At the top of a facade robot's swivelling mast, this part takes the safety rope and lets the supply lines in. It fits a 34 mm tube with 2 mm walls; measured from the tube's top, a 6.1 mm cross hole lies 17 mm down, and above the top come a 2 mm plug flange and a 5 mm rubber disc, both 34 mm wide, which this part must squeeze to 4 mm to keep out rain. With the cross hole along x, a 7 mm cable leaves upward at x = -4.5 mm and a 4 mm hose at x = 5 mm. The rope's 12 mm steel hook must hang clear of both and can pull with 2500 N square to the mast, from the side too, when it catches a fall; the yearly need is 200.

One solid piece of 6061-T6, milled from bar, joins eye and socket without a weld in the rope's load path. The 34.1 mm socket is 29 mm deep: 23 mm over the tube, 2 for the flange and 4 for the squeezed rubber. A disc of solid rubber does not go down that far: it keeps its volume and already fills the socket's width, so even with the gaps round cable and hose filled it stops near 4.8 mm. The crown then stands 0.8 mm too high for its screws to enter the tube's cross hole. The disc's designer is therefore asked for closed-cell sponge rubber, still 34 mm wide and 5 mm thick, whose cells give up the missing volume.

The eye is a 10 mm plate to one side, with a 20 mm hole 38 mm from the axis, which leaves 5 mm between hole and body. A sideways pull is worst. With the hook at the hole's outer edge, the plate's own weakest section lies 15 mm nearer the axis, where the hole leaves 17.7 mm of the plate's height: 2500 x 15 / (17.7 x 10² / 6) = 127 MPa, under half the yield.

The plate's root is weaker. Only its top 6 mm run into solid metal; the other 29 mm stand on the socket's wall. In a 38 mm body that wall is only 2 mm thick and bends. With its fillets the root is 12 mm wide, and the solid top alone would see 2500 x 25 / (6 x 12² / 6) = 434 MPa, past the yield of 276 MPa. The body is therefore 46 mm across. Its wall is 6 mm thick and takes half the moment on each side of the plate: 2500 x 25 / 2 / (29 x 6² / 6) = 180 MPa, below the yield even without the solid top.

The 6 mm wall also holds the threads of two M6 screws, which enter the tube's cross hole and pin it against pull and twist. The 8.5 and 4.5 mm line holes are countersunk so that they do not chafe.

The part in FreeCAD (millimetres):

```python
"""Mast crown. z = 0 is its lower rim, 23 below the tube's top; cable and hose leave upward."""

import math

import FreeCAD as App
import Part
from FreeCAD import Vector

TUBE_D = 34
CROWN_HEIGHT, CROWN_D, CROWN_SOCKET, CROWN_SCREW_Z = 38, 46, 29, 6  # the wall round the socket carries the eye's root and the screws' threads
EYE_Y, EYE_REACH, EYE_T, EYE_HOLE = -38, -54, 10, 20
TETHER_HOLES = [((-4.5, 0), 8.5), ((5, 0), 4.5)]  # power cable, water tube


def holes(d, spots, axis, start, end):
    """Holes along an axis; a tapped hole is drawn at the thread's major diameter."""
    cutters = []
    for u, v in spots:
        if axis == "x":
            base, way = Vector(start, u, v), Vector(1, 0, 0)
        else:
            base, way = Vector(u, v, start), Vector(0, 0, 1)
        cutters.append(Part.makeCylinder(d / 2, end - start, base, way))
    return cutters


def eye_outline():
    return [(EYE_REACH + 8, 0), (EYE_REACH, 8), (EYE_REACH, CROWN_HEIGHT - 11), (EYE_REACH + 8, CROWN_HEIGHT - 3), (30, CROWN_HEIGHT - 3), (30, 0)]


def crown_outline():
    """The body with its eye."""
    # the hollow corners are rounded for a cutter
    radius = 5.5
    r, half = CROWN_D / 2, EYE_T / 2
    x = half + radius
    centre = Vector(x, -math.sqrt((r + radius) ** 2 - x ** 2), 0)
    inward = centre * (-1 / (r + radius))
    middle = Vector(-1, 0, 0) + inward
    middle.normalize()

    tip = Vector(half, EYE_REACH, 0)
    root = Vector(half, centre.y, 0)
    bend = centre + middle * radius
    rim = centre + inward * radius

    def other(p):
        return Vector(-p.x, p.y, p.z)

    edges = [
        Part.LineSegment(other(tip), tip).toShape(),
        Part.LineSegment(tip, root).toShape(),
        Part.Arc(root, bend, rim).toShape(),
        Part.Arc(rim, Vector(0, r, 0), other(rim)).toShape(),
        Part.Arc(other(rim), other(bend), other(root)).toShape(),
        Part.LineSegment(other(root), other(tip)).toShape(),
    ]
    return Part.Face(Part.Wire(edges))


body = crown_outline()
crown = body.extrude(Vector(0, 0, CROWN_HEIGHT - 3))

points = [Vector(-30, y, z) for y, z in eye_outline()]
side = Part.Face(Part.makePolygon(points + points[:1])).extrude(Vector(60, 0, 0))
eye_corners = [e for e in side.Edges if abs(e.CenterOfMass.x) < 1 and e.CenterOfMass.y < EYE_REACH + 9]
side = side.makeFillet(4, eye_corners)
crown = crown.common(side)

crown = crown.fuse(Part.makeCylinder((CROWN_D - 7) / 2, 3, Vector(0, 0, CROWN_HEIGHT - 3))).removeSplitter()

cutters = holes(TUBE_D + 0.1, [(0, 0)], "z", 0, CROWN_SOCKET)
crown = crown.cut(cutters[0])
for spot, d in TETHER_HOLES:
    crown = crown.cut(holes(d, [spot], "z", CROWN_SOCKET, CROWN_HEIGHT)[0])
    countersink = Part.makeCone(d / 2, d / 2 + 0.8, 0.8, Vector(*spot, CROWN_HEIGHT - 0.8))
    crown = crown.cut(countersink)
crown = crown.cut(holes(EYE_HOLE, [(EYE_Y, (CROWN_HEIGHT - 3) / 2)], "x", -EYE_T, EYE_T)[0])
crown = crown.cut(holes(6, [(0, CROWN_SCREW_Z)], "x", -CROWN_D, CROWN_D)[0])  # M6; the screws' tips pin the tube

result = crown
Part.show(result)
```
